A junction box on a laboratory robot's rail needs a cover, two a year. Heights count from the rail. The tray below measures 52 × 60 mm, with 3 mm corners, and its rim ends at 6.2 mm. In it lies a 48 × 56 mm circuit board whose top is at 6.4 mm. Each long side of the board has three sockets at a pitch of 16 mm, each 13.9 mm wide and 4.8 mm high. One short end has a socket 27.9 mm wide and 6 mm high. Plugs must go in with the cover on. Two M4 × 20 screws pass through cover, board and tray into the rail, on the centre line, 23.5 mm from the middle toward the plain end and 11.5 mm toward the other. They must also hold the board down.

The cover protects the board, clears seven plugs and clamps everything with two screws. Two a year suit printing in ABS. Printed on its top, it needs no support.

It is 52 × 60 mm like the tray and reaches from 6.4 to 15 mm, with 1.6 mm walls and a 2 mm top. Inside, two 8 mm posts with 4.5 mm holes stand on the board around the screws. The rim ends level with the posts, 0.2 mm above the tray, so the screws press on the board and not on the rim.

Each long side has one notch, 46.9 mm wide and 5.3 mm high, for all three sockets. The end has one of 28.9 × 6.5 mm. Both leave 0.5 mm around the sockets. The top edge has a 0.5 mm chamfer.

CAD program (OpenSCAD, mm):

```openscad
// Box lid.

$fn = 96;

SLOT_PITCH = 35;
BOX_W = 52;
BOX_D = 60;
BOX_H = 15;
BOX_WALL = 1.6;
BOX_FLOOR = 2;
BOX_POST_D = 9;
BOX_SCREW_Y = -23.5;
BOARD_T = 1.6;
BOARD_Z = 4.8;
BOARD_CORNER = 1;
SOCKET_PITCH = 16;
SOCKET_BODY = [13.9, 7.6, 4.8];
TRUNK_BODY = [27.9, 9.6, 6];
BOX_SCREWS = [[0, BOX_SCREW_Y], [0, BOX_SCREW_Y + SLOT_PITCH]];
CLEAR_M4 = 4.5;
BOARD_TOP = BOARD_Z + BOARD_T;

BOX_CORNER = 3;
BOX_CHAMFER = 0.5;
eps = 0.01;

module rounded_rectangle(w, d, r) {
    offset(r = r)
        square([w - 2 * r, d - 2 * r], center = true);
}

// Block with rounded corners and a chamfered top edge
module chamfered_block(w, d, h, r, c) {
    hull()
        for (x = [-1, 1], y = [-1, 1])
            translate([x * (w / 2 - r), y * (d / 2 - r), 0]) {
                cylinder(r = r, h = h - c);
                translate([0, 0, h - c])
                    cylinder(r1 = r, r2 = r - c, h = c);
            }
}

// Box standing on z = 0, open through its underside
module opening(w, d, h) {
    translate([-w / 2, -d / 2, -eps])
        cube([w, d, h + eps]);
}

module shell() {
    difference() {
        translate([0, 0, BOARD_TOP])
            chamfered_block(BOX_W, BOX_D, BOX_H - BOARD_TOP, BOX_CORNER, BOX_CHAMFER);

        translate([0, 0, BOARD_TOP - eps])
            linear_extrude(BOX_H - BOX_FLOOR - BOARD_TOP + eps)
                rounded_rectangle(BOX_W - 2 * BOX_WALL, BOX_D - 2 * BOX_WALL, BOARD_CORNER);

        // Socket openings in both sides
        translate([0, 0, BOARD_TOP])
            opening(2 * BOX_W, 2 * SOCKET_PITCH + SOCKET_BODY[0] + 1, SOCKET_BODY[2] + 0.5);

        // Trunk opening in the back
        translate([0, BOX_D / 2, BOARD_TOP])
            opening(TRUNK_BODY[0] + 1, 4 * BOX_WALL, TRUNK_BODY[2] + 0.5);
    }
}

module lid() {
    difference() {
        union() {
            shell();
            // Screw posts, rooted in the middle of the top plate
            for (p = BOX_SCREWS)
                translate([p[0], p[1], BOARD_TOP])
                    cylinder(d = BOX_POST_D - 1, h = BOX_H - BOX_FLOOR / 2 - BOARD_TOP);
        }
        for (p = BOX_SCREWS)
            translate([p[0], p[1], BOARD_TOP - 1])
                cylinder(d = CLEAR_M4, h = BOX_H - BOARD_TOP + 2);
    }
}

lid();
```
